An encoder lead, 6 across, comes out of the top of a motor's cover. This part has to hold it and seal it by squeezing a rubber grommet.

Origin: the middle of the cover's oval hole, z outwards, y across the motor. The grommet stands on the cover. It is an oval with end centres 2.6 apart along y, 8.4 wide at its foot and 7.6 at its top, 6.7 high.

Two M2.5 threads lie at y ±9.5 and are 4.2 deep. The screws are 10 long with heads 5 across, on a plain washer 6 across and a lock washer, 1.1 together. A driver comes from above. Another cable outlet stands 5.8 ahead of the origin.

Outdoors it is not, but expect water jets and up to 100 °C. We fit one per motor, 20,000 a year.

The squeeze comes from the shape. The seat inside tapers from 8.4 to 7.6 mm just as the grommet does, but over 6 mm instead of 6.7. Drawing the clamp down to the cover therefore presses the rubber 0.7 mm lengthways and wedges it onto the lead. Above the seat a round hole of 6.4 mm lets only the lead out.

It is moulded in PA6-GF30, which is stiff enough for the screws. The body is 10.5 x 25 x 8.5 mm. Its length along the motor leaves about 1 mm of wall beside the grommet and just clears the outlet in front.

The screws bear on seats 5.4 mm high. With 1.1 mm of washers, that leaves 3.5 mm of the 10 mm screw for the thread, short of its bottom. The pockets over them are 6.4 mm wide for the washers and open toward the ends. Four small holes from below core out the thick places.

CAD program (CadQuery, mm):

```python
"""Lead clamp."""

import math
import cadquery as cq

M25_CLEAR = 2.9
DRAFT = 1
CORE_DRAFT = 2
LEAD_HOLE = 6.4
PLUG_WAY = 2.6  # the cover's hole is a slot, so much longer, that passes the board's plug
CLAMP_W, CLAMP_L, CLAMP_H, CLAMP_R = 25, 10.5, 8.5, 2
CLAMP_SPAN, CLAMP_SEAT, CLAMP_POCKET = 19, 5.4, 6.4
CLAMP_CORES, CLAMP_CORE_D = (6, 13.2), 2  # cored from below
GROMMET_D = 8.4
GROMMET_TIP_D = 7.6
GROMMET_H = 6


def lean(length, degrees):
    return length * math.tan(math.radians(degrees))


def cored_hole(mouth, depth):
    """What a tapered, round-edged core pin leaves, from z = 0 up."""
    pin = cq.Solid.makeCone(mouth / 2, mouth / 2 - lean(depth, CORE_DRAFT), depth)
    return cq.Workplane(obj=pin).faces(">Z").edges().fillet(0.5).val()


def lead_slot(width, z=0):
    """The oval that the cover's slot, the grommet and its seat share."""
    return cq.Workplane("XY", origin=(0, 0, z)).slot2D(PLUG_WAY + width, width, 90).val()


clamp = (
    cq.Workplane("XY")
    .placeSketch(cq.Sketch().rect(CLAMP_L, CLAMP_W).vertices().fillet(CLAMP_R))
    .extrude(CLAMP_H, taper=DRAFT)
    .faces(">Z")
    .edges()
    .fillet(0.6)
)

# Pockets for the screw heads, open to the ends
pockets = (
    cq.Workplane("XY", origin=(0, 0, CLAMP_SEAT))
    .rarray(1, CLAMP_SPAN + CLAMP_POCKET, 1, 2)
    .slot2D(2 * CLAMP_POCKET, CLAMP_POCKET, 90)
    .extrude(CLAMP_H, taper=-DRAFT)
)
clamp = clamp.cut(pockets)

screw_hole = cq.Solid.makeCone(M25_CLEAR / 2 + lean(CLAMP_SEAT, DRAFT), M25_CLEAR / 2, CLAMP_SEAT)
clamp = clamp.cut(
    cq.Workplane("XY").rarray(1, CLAMP_SPAN, 1, 2).eachpoint(lambda loc: screw_hole.moved(loc), True)
)

core = cored_hole(CLAMP_CORE_D, CLAMP_SEAT - 1.5)
clamp = clamp.cut(
    cq.Workplane("XY").rarray(*CLAMP_CORES, 2, 2).eachpoint(lambda loc: core.moved(loc), True)
)

# Tapered seat that closes the grommet on the lead
clamp = clamp.cut(cq.Solid.makeLoft([lead_slot(GROMMET_D), lead_slot(GROMMET_TIP_D, GROMMET_H)], True))
clamp = clamp.cut(
    cq.Solid.makeCone(LEAD_HOLE / 2, LEAD_HOLE / 2 - 0.05, CLAMP_H - GROMMET_H, pnt=cq.Vector(0, 0, GROMMET_H))
)

result = clamp
```
